The pad is the only piece of our vacuum nozzle that touches the electronic part, and it wears. Operators must be able to change it by hand.

It fits on a steel foot. Measured up from the part's top face, the foot has:
- a tapered barb from 0.5 to 1.3 mm, 3.3 mm at the tip and 4.4 mm at its widest
- a 3.8 mm neck from 1.3 to 2.3 mm
- a 5.3 mm disc from 2.3 to 3.6 mm, whose top carries a 5.3 mm spring and must stay clear

Air is drawn through a 2.4 mm hole in the foot. The pad has to seal on a flat area 10 mm across and hold 1 N at 80 kPa. It is pressed down with up to 10 N, and the steel mustn't reach the part.

Static has to drain slowly, through 10⁴ to 10⁹ ohm. It meets flux traces and alcohol wipes at 15 to 40 °C. Quantity: 36,000 a year.

Static drainage settles the material first: a dissipative nitrile rubber, about 65 Shore A, named as such on the order. It is compression-moulded.

The pad is a ring, 8.5 mm across and 3.6 mm high. Its 5.3 mm suction recess holds 0.08 × 22 = 1.76 N. The same recess, 1.3 mm deep, is repeated at the top, where the foot's disc fills it and the spring stays on steel. With both recesses alike, the pad can go on either way up.

Between the recesses a lip, 1.0 mm high with a 3.4 mm bore, stretches 12% on the neck and sits behind the barb. Its mouths are rounded by 0.15 mm to ease it over.

The flat sealing ring runs from 5.3 to 8.2 mm across, so 10 N presses it with about 0.33 MPa. Whether it then stays within the 0.5 mm in front of the steel is to be tested.

The top 0.6 mm is only 8.3 mm across. The mould seam lies at that step, off both sealing faces.

CAD program (CadQuery, mm):

```python
"""Pad. Origin on the sealing face. Drawn as moulded, before the lip is stretched."""

import cadquery as cq

PAD_D, PAD_H, PAD_R = 8.5, 3.6, 0.15
CROWN_D, CROWN_H = 8.3, 0.6  # the band above the mould seam
RECESS_D, RECESS_H = 5.3, 1.3  # alike at both ends, so that the pad works either way up
LIP_STRETCH = 0.4  # the lip's grip on the neck
NECK_D = 3.8
LIP_D = NECK_D - LIP_STRETCH

pad = (
    cq.Workplane("XY")
    .circle(PAD_D / 2)
    .extrude(PAD_H - CROWN_H)
    .faces(">Z")
    .workplane()
    .circle(CROWN_D / 2)
    .extrude(CROWN_H)
    .faces("<Z or >Z")
    .edges()
    .fillet(PAD_R)
)

# Recesses for the spring seat and for suction; the lip between them has rounded mouths
pad = (
    pad.faces(">Z")
    .workplane()
    .cboreHole(LIP_D, RECESS_D, RECESS_H)
    .faces("<Z")
    .workplane()
    .circle(RECESS_D / 2)
    .cutBlind(-RECESS_H)
)
pad = (
    pad.edges("%CIRCLE")
    .filter(lambda e: abs(2 * e.radius() - LIP_D) < 0.001)
    .fillet(PAD_R)
)

result = pad
```
